Job: clamp a plastic propeller on its stud, and finish off the hub with a smooth nose. The propeller turns anticlockwise seen from above, and its drag must tighten the nut.

What it meets, measured upward from the propeller's lower face:

- An M5 x 0.8 stud, threaded from 4.5 to 14 mm.
- Propeller hubs from 6 to 9 mm thick, about 12.5 mm across, with a 6 mm bore.
- At least 150 N of clamping force, without marking the hub.
- Users tighten it in the field with a 1.5 mm hex key.

It spins at up to 10,300 rpm, outdoors. Make 6,000 a year.

Hub thickness sets the thread's depth. With a 6 mm hub the stud stands 8 mm proud, so the nut is threaded 10.2 mm deep and never bottoms. With a 9 mm hub 4.5 mm of full thread is left, just under one diameter. Right-hand thread suits an anticlockwise rotor.

A 13 mm flange spreads the clamping: 150 N over the ring from 6 to 12.5 mm is 1.6 MPa. Above it the body is 10.5 mm across and curves in to a blunt tip at 16.5 mm.

The hex key, 1.73 mm over its corners, goes through a 2 mm cross hole at 13.7 mm and serves as a lever. That leaves 1.2 mm above the tapping hole, which is 11.5 mm deep at full width. A 118° drill point runs 1.26 mm deeper and can just break into the cross hole. This does no harm: the stud reaches at most 8 mm into the nut, so the key can't touch its thread.

Everything but the cross hole is round, so the nut is turned from 6061-T6 bar, which keeps it light and balanced, then drilled and polished.

CAD program (OpenSCAD, mm):

```openscad
// Spinner nut. z = 0 is its underside, which sits on the upper face of the propeller's hub.

$fn = 96;
eps = 0.01;

stud = 5;  // M5, right-hand, so that the propeller's drag tightens the nut
nut_flange = 13;
nut_flange_t = 1.5;
nut_d = 10.5;
nut_tip = 4.5;
nut_h = 16.5;
nut_thread = 10.2;
nut_drilled = 11.5;
tommy_d = 2;
tommy_z = 13.7;
nut_bulge = 26;  // radius of the spinner's flank
nut_waist = 5;   // the height at which it begins

// Points between a and b on an arc of radius r that bulges to the right of a -> b
function arc_points(a, b, r, steps = 32) =
    let (
        d = b - a,
        c = (a + b) / 2 + [-d.y, d.x] / norm(d) * sqrt(r * r - d * d / 4),
        from = atan2(a.y - c.y, a.x - c.x),
        to = atan2(b.y - c.y, b.x - c.x)
    )
    [for (i = [1 : steps - 1])
        let (t = from + (to - from) * i / steps)
        c + r * [cos(t), sin(t)]];

module nut_profile() {
    waist = [nut_d / 2, nut_waist];
    shoulder = [nut_tip / 2 + 0.8, nut_h - 1];
    polygon(concat(
        [
            shoulder,
            [nut_tip / 2 - 0.4, nut_h],
            [0, nut_h],
            [0, nut_thread],
            [stud / 2, nut_thread],
            [stud / 2, 0],
            [nut_flange / 2, 0],
            [nut_flange / 2, nut_flange_t],
            [nut_d / 2, nut_flange_t + 0.6],
            waist
        ],
        arc_points(waist, shoulder, nut_bulge)
    ));
}

difference() {
    rotate_extrude() nut_profile();
    translate([0, 0, -eps]) cylinder(r = 2.1, h = nut_drilled + eps);
    translate([0, 0, tommy_z]) rotate([0, 90, 0])
        cylinder(d = tommy_d, h = nut_flange, center = true);  // for the tommy bar
}
```
